Please design the nose cover of an underwater inspection vehicle. It frames two cameras and two lasers, and continues the skin of the 2.5 mm shells behind it (surface supplied, about 130 mm wide here). It is flooded, so it bears no pressure, only knocks on deck.

Datum: centre plane x = 0, floor z = 0, y aft. The face is upright at y = −59 down to z = 137, then leans back 30°. The shells end 4.2 mm behind it.

- Cameras: axes at z = 175 looking ahead, and 23.5 mm down the leaning face from the kink (z = 116.6), square to that face. Each sees 166° across. Its lens lies 5.7 mm behind the face, the 18.5 mm sapphire dome over it 3 mm, its 50 x 37 mm frame 9 mm, with a 25.5 mm ring standing 2 mm proud.
- Lasers: 10 mm in diameter, at x = ±50, z = 190.5, front ends at y = −55.
- Shell lugs for 3.5 mm tapping screws at (±52.5, 117) and (0, 88), their faces 13.5 mm behind the face.

100 a year.

The wide view sets the form. Each camera sits in a recess that flares to 90 x 41 mm at the face. From a lens 5.7 mm deep, 45 mm to each side leaves 2 x atan(45/5.7) = 166° clear. Upward and downward the view is narrower, about 149°.

The recesses, laser bores and leaning face point in different directions, and 100 a year does not pay for a mould with slides. So it is printed in PA12 nylon powder and painted.

The visible rim is 4 mm thick with its edge rounded by 1.8 mm. Behind it a plug reaches 9 mm deep and enters the shells with 1.5 mm of play all round, so that the printed parts do not bind; the screws place the cover. The faces of the two camera frames also lie 9 mm deep, so a plain back has no gap to them: a print 0.3 mm too thick rests on them instead of on the lugs, and passes knocks on to the cameras. The plug's back is therefore sunk by 1 mm over each frame, in a pocket of 53 x 40 mm. Even such a print, knocked back by the 0.2 mm between rim and shells, stays 1 - 0.3 - 0.2 = 0.5 mm off the frames. 3 mm of floor remain under the recess, and 1 mm at the edge of its opening. Holes of 28.1 mm clear the camera rings. Each laser has a 7 mm window and a 12.5 mm bore behind it, so the cover never touches an aligned laser. Three 9.5 mm bosses reach the lugs, with the screw heads seated 7 mm deep.

The part in CadQuery (millimetres):

```python
"""Bezel."""

import math
import cadquery as cq

SIDES = (1, -1)
BODY = [
    (-62, 63.5, 67, 211.5, 6.0, 2.2, 150),
    (-45, 67, 66.5, 218, 5.0, 2.15, 151),
    (-20, 79, 66, 228, 3.8, 2.1, 155),
    (5, 97, 66, 235.5, 3.1, 2.35, 160),
    (50, 111, 66, 245, 2.8, 2.7, 164),
    (120, 115, 66, 251, 2.55, 2.7, 165),
    (220, 115, 66, 252, 2.5, 2.6, 165),
    (300, 108, 67, 248, 2.35, 2.35, 161),
    (370, 95, 68, 241, 2.15, 2.15, 155),
    (432, 80.5, 69.5, 233, 2.0, 2.0, 151),
]
WALL = 2.5
FACE_Y, KINK_Z, CHIN_ANGLE = -59, 137, 30
BEZEL_RIM = 4
BEZEL_DEPTH = 9
UPPER_LENS_Z, LOWER_LENS_DOWN = 175, 23.5
RECESS, RECESS_FLOOR, OPENING, RECESS_DEPTH = (90, 41), (66, 30.5), (48.5, 22), 5
LASER_X = 50
LASER_Z = 190.5
LASER_D = 10
BEZEL_SCREWS = [(52.5, 117), (-52.5, 117), (0, 88)]
BEZEL_BOSS = 6.5  # behind the screws' heads
LENS_RING_D = 25.5
FRAME_ROOM, FRAME_GAP = (53, 40), 1  # pockets that keep the plug's back off the cameras' frames


def sin(degrees):
    return math.sin(math.radians(degrees))


def cos(degrees):
    return math.cos(math.radians(degrees))


def tan(degrees):
    return math.tan(math.radians(degrees))


def centred(width, height, radius):
    return cq.Sketch().rect(width, height).vertices().fillet(radius)


def prism(sketch, start, end, plane):
    """Extrudes a sketch along the normal of a plane."""
    return cq.Workplane(plane).workplane(offset=start).placeSketch(sketch).extrude(end - start)


def funnel(mouth, floor, start, end, plane):
    """A straight-sided loft between two sketches along the normal of a plane."""
    return (
        cq.Workplane(plane)
        .placeSketch(mouth.moved(cq.Location((0, 0, start))), floor.moved(cq.Location((0, 0, end))))
        .loft(ruled=True)
    )


def ahead(x, y, z):
    """A workplane whose z points forward and whose y points up."""
    return cq.Workplane("XZ", origin=(x, y, z))


def lens_planes():
    """The upper and the lower camera's plane."""
    upper = cq.Plane((0, FACE_Y, UPPER_LENS_Z), (1, 0, 0), (0, -1, 0))
    lower = cq.Plane(
        (0, FACE_Y + LOWER_LENS_DOWN * sin(CHIN_ANGLE), KINK_Z - LOWER_LENS_DOWN * cos(CHIN_ANGLE)),
        (1, 0, 0),
        (0, -cos(CHIN_ANGLE), -sin(CHIN_ANGLE)),
    )
    return upper, lower


def face_y(z, depth):
    """Where the bezel's face, or a face so deep behind it, lies at a height."""
    return FACE_Y + depth + max(KINK_Z + depth * tan(CHIN_ANGLE / 2) - z, 0) * tan(CHIN_ANGLE)


def before_face(depth):
    """All that lies ahead of a face so deep behind the bezel's."""
    kink = (FACE_Y + depth, KINK_Z + depth * tan(CHIN_ANGLE / 2))
    return (
        cq.Workplane("YZ")
        .polyline([(-90, 260), (face_y(260, depth), 260), kink, (face_y(40, depth), 40), (-90, 40)])
        .close()
        .extrude(90, both=True)
        .edges(cq.selectors.NearestToPointSelector((0, *kink)))
        .fillet(20 - depth)
    )


def body_row(y):
    """The body's sizes at y, on smooth curves through the rows."""
    rates = [[(v - u) / (b[0] - a[0]) for u, v in zip(a, b)] for a, b in zip(BODY, BODY[1:])]
    slopes = [rates[0], *([2 * p * q / (p + q) if p * q > 0 else 0 for p, q in zip(a, b)] for a, b in zip(rates, rates[1:])), rates[-1]]
    k = min(max(sum(row[0] <= y for row in BODY) - 1, 0), len(BODY) - 2)
    step = BODY[k + 1][0] - BODY[k][0]
    t = (y - BODY[k][0]) / step
    return [(1 + 2 * t) * (1 - t) ** 2 * a + t * (1 - t) ** 2 * step * p + t * t * (3 - 2 * t) * b + t * t * (t - 1) * step * q
            for a, b, p, q in zip(BODY[k], BODY[k + 1], slopes[k], slopes[k + 1])]


def body_section(y, inset):
    _, half, low, high, above, under, widest = body_row(y)
    lean = [math.hypot(1, b - a) for a, b in zip(body_row(y - 0.5), body_row(y + 0.5))]
    half, low, high = half - inset * lean[1], low + inset * lean[2], high - inset * lean[3]
    points = []
    for angle in range(-90, 270, 10):
        power, height = (above, high - widest) if sin(angle) > 0 else (under, widest - low)
        reach = (abs(cos(angle)) ** power + abs(sin(angle)) ** power) ** (-1 / power)
        points.append(cq.Vector(half * reach * cos(angle), y, widest + height * reach * sin(angle)))
    spline = cq.Edge.makeSpline(points, periodic=True, parameters=list(range(len(points) + 1)))
    return cq.Wire.assembleEdges([spline])


def body(inset=0):
    first, last, count = BODY[0][0], BODY[-1][0], 26
    sections = [body_section(first + (last - first) * k / count, inset) for k in range(count + 1)]
    return cq.Workplane(obj=cq.Solid.makeLoft(sections))


def bezel_seats():
    """Where the bezel's screws bear."""
    return [ahead(x, face_y(z, 0) + 7, z) for x, z in BEZEL_SCREWS]


def bezel_plug():
    """The bezel's back, which enters the shells"""
    return body(WALL + 1.5).intersect(before_face(BEZEL_DEPTH)).cut(before_face(BEZEL_RIM - 1))


part = (
    body()
    .cut(before_face(0))
    .edges()
    .filter(lambda e: e.BoundingBox().ymax < 0 and e.geomType() != "LINE")
    .fillet(1.8)
    .intersect(before_face(BEZEL_RIM))
    .union(bezel_plug())
)

for plane in lens_planes():
    step = [size + 6 for size in OPENING]
    opening = centred(*OPENING, 1)
    part = (
        part.cut(funnel(centred(*RECESS, 1.5), centred(*RECESS_FLOOR, 1.5), 0.01, -RECESS_DEPTH, plane))
        .cut(funnel(centred(step[0], step[1] - 1, 1), opening, 0.01 - RECESS_DEPTH, -BEZEL_DEPTH + FRAME_GAP + 1, plane))
        .cut(prism(opening, -BEZEL_DEPTH - 0.5, -BEZEL_DEPTH + FRAME_GAP + 1, plane))
        .cut(prism(centred(*FRAME_ROOM, 2), -BEZEL_DEPTH - 0.5, -BEZEL_DEPTH + FRAME_GAP, plane))
        .cut(cq.Workplane(plane).circle((LENS_RING_D + 2.6) / 2).extrude(-BEZEL_DEPTH - 0.5))
    )

for side in SIDES:
    laser = ahead(side * LASER_X, FACE_Y + BEZEL_RIM - 0.5, LASER_Z)
    part = part.cut(laser.circle(7 / 2).extrude(BEZEL_RIM + 0.5))
    laser = ahead(side * LASER_X, FACE_Y + BEZEL_RIM - 0.5, LASER_Z)
    part = part.cut(laser.circle((LASER_D + 2.5) / 2).extrude(BEZEL_RIM - BEZEL_DEPTH - 1.5))

for seat in bezel_seats():
    boss = cq.Workplane(seat.plane).circle(9.5 / 2).extrude(-BEZEL_BOSS)
    head = cq.Workplane(seat.plane).circle(7.2 / 2).extrude(12)
    shank = cq.Workplane(seat.plane).circle(3.8 / 2).extrude(-8)
    part = part.union(boss).cut(head).cut(shank)

result = part
```
